- Needed: 72,000 a year, 24 in each servo motor.
- Job: closes the mouth of a lined slot, so that no wire touches the tooth tips or comes out toward the rotor.
- Slot's mouth: 1.5 mm wide, between tooth tips whose outer faces, toward the wires, lie 18.5 mm from the motor's axis. The core is 37.8 mm long.
- Inside the slot's 0.2 mm lining, the free width is 2.11 mm at the tips and grows 0.26 mm for each millimetre outward. The lining is open at the mouth and stands out 2 mm at both ends of the core.
- 57 wires press on it from outside. It goes in lengthwise, together with the coil.
- 325 V DC bus, 140 °C, resin poured in later.

A flat strip would leave a gap at each edge, where a wire could reach the tooth tip. I crease the film into a channel instead. Its back covers the mouth and overlaps it by nearly 0.3 mm a side; its two legs run 2.4 mm up inside the lining. Within the core, a path from wire to tooth tip must go round the end of a leg and back, so it is at least that long.

The material is PET film, 0.2 mm thick, faced with aramid paper for the heat. It is cut on a steel-rule die and creased hot, with an inside radius of 0.2 mm. The legs lean with the slot's flanks, so the wires push them against the lining.

At 41.8 mm the wedge ends level with the lining, 2 mm beyond the core on both sides.

CAD program (CadQuery, mm):

```python
"""Slot wedge."""

import math
import cadquery as cq

STATOR_T, STATOR_COUNT = 0.35, 108
STACK_L = STATOR_T * STATOR_COUNT
SLOTS = 24
TOOTH_W = 2.3
SLOT_SEAT = 18.5
SLOT_BOTTOM = 28.3
SLOT_HALF = 180 / SLOTS
SLOT_CENTRE = (SLOT_BOTTOM + TOOTH_W / 2) / (1 + math.sin(math.radians(SLOT_HALF)))
SLOT_R = SLOT_BOTTOM - SLOT_CENTRE
PAPER_T, PAPER_BEND, CUFF, SLOT_PLAY, WEDGE_LAP = 0.2, 0.2, 2, 0.02, 2.4
LINED = 2 * SLOT_PLAY + PAPER_T


def polar(r, angle):
    return r * math.cos(math.radians(angle)), r * math.sin(math.radians(angle))


def slot_points(inset, start):
    """A slot on the x axis, inset from the iron: the flank's foot at x = start, its head, and the bottom."""
    r = SLOT_R - inset
    u, v = polar(r, 90 + SLOT_HALF)
    return (start, v - (SLOT_CENTRE + u - start) * math.tan(math.radians(SLOT_HALF))), (SLOT_CENTRE + u, v), (SLOT_CENTRE + r, 0)


def channel(inset, bend, end):
    """The part of a slot from its seat to x = end, inset from the liner."""
    (x0, y0), (x1, y1) = (slot_points(LINED + inset, x)[0] for x in (SLOT_SEAT + SLOT_PLAY + inset, end))
    return (
        cq.Workplane("XY")
        .polyline([(x1, y1), (x0, y0), (x0, -y0), (x1, -y1)])
        .close()
        .extrude(STACK_L / 2 + CUFF, both=True)
        .edges("|Z and <X")
        .fillet(bend)
    )


wedge = channel(0, PAPER_BEND + PAPER_T, SLOT_SEAT + WEDGE_LAP).cut(
    channel(PAPER_T, PAPER_BEND, SLOT_BOTTOM)
)

result = wedge
```
